Just above the ankle, a walking exoskeleton bears on the front of the shin through a hard plastic shell. A soft layer has to lie between shell and trouser leg.

- Shell, inside: 24 mm flat in front, then a 43.5 mm radius to each side. Its edges lie 38° to 45° round, depending on height, and must not be felt.
- Height datum: the middle of the 30 mm band that pulls the leg and shell together. The shell ends 23.5 mm below it, and a plug sits 25 mm below it.
- A 2 mm lead runs down the middle of the shell's inside to that plug, between shell and layer.
- Force on the shin: up to 190 N, when the drive acts to bend the knee.
- Sweat and daily wear; a carer takes the layer out for washing without tools.
- 100 a year, the same for both legs.

The shin is bone under thin skin, so the force needs area and some give. A 5 mm foam sheet, 48 mm high and about 102 mm long, spreads 190 N over the 3,800 mm² or so that the shell backs on both sides of the lead, or about 50 kPa.

Foam this thin bends into the shell by hand, so the piece is only cut flat and needs no moulded shape. It covers the 24 mm flat and 42° of curve on each side. Another 9 mm at each end runs on straight, which carries it more than 6 mm past the shell's edge even where that reaches 45°.

The height is centred on the band. At 24 mm below the middle it just covers the shell's lower edge and stops short of the plug. Corners are rounded to 8 mm so that they don't lift or curl.

Hook-and-loop tape holds it, and it peels out for washing. The tape lines the shell on both sides of an 8 mm lane down the middle, where the lead lies. Shut, it is about 2 mm thick, so the lead doesn't press through the foam as a ridge, and peeling doesn't pull at it. The outline is symmetrical, so left and right are the same piece.

The part in CadQuery (millimetres):

```python
"""Ankle liner, drawn as it lies in the shell, without its tape; it is cut flat.

z = 0 is the middle of the band, y points to the rear, and the shell's flat inner face lies at y = 10.5.
"""

import math
import cadquery as cq

WEBBING = 1.5
LINER_T = 5
YOKE_T = 6
YOKE_R = 51
YOKE_FLAT = 24
SHELL_T = 3


def polar(angle, along, aside=0):
    """The point that lies along a ray at that angle, and aside to the left of it."""
    c, s = math.cos(math.radians(angle)), math.sin(math.radians(angle))
    return along * c - aside * s, along * s + aside * c


SHIN_R = YOKE_R - YOKE_T / 2  # to the outer face of the band, which lies round the shell


def shin_liner(angle, high, tab=9, corner=8):
    """Round the front of the shin, inside the shell: a flat, and on each side a bend and a straight tab."""
    x, y = YOKE_FLAT / 2, YOKE_T + SHIN_R  # the middle of the bend
    outer = SHIN_R - WEBBING - SHELL_T
    inner = outer - LINER_T

    def at(radius, turn, aside=0):
        dx, dy = polar(turn - 90, radius, aside)
        return x + dx, y + dy

    half = (
        cq.Workplane("XY")
        .moveTo(0, y - outer)
        .lineTo(x, y - outer)
        .threePointArc(at(outer, angle / 2), at(outer, angle))
        .lineTo(*at(outer, angle, tab))
        .lineTo(*at(inner, angle, tab))
        .lineTo(*at(inner, angle))
        .threePointArc(at(inner, angle / 2), (x, y - inner))
        .lineTo(0, y - inner)
        .close()
        .extrude(high / 2, both=True)
        .faces(">X")
        .edges("not |Z")
        .fillet(corner)
    )
    return half.mirror("YZ", union=True)


result = shin_liner(42, 48)
```
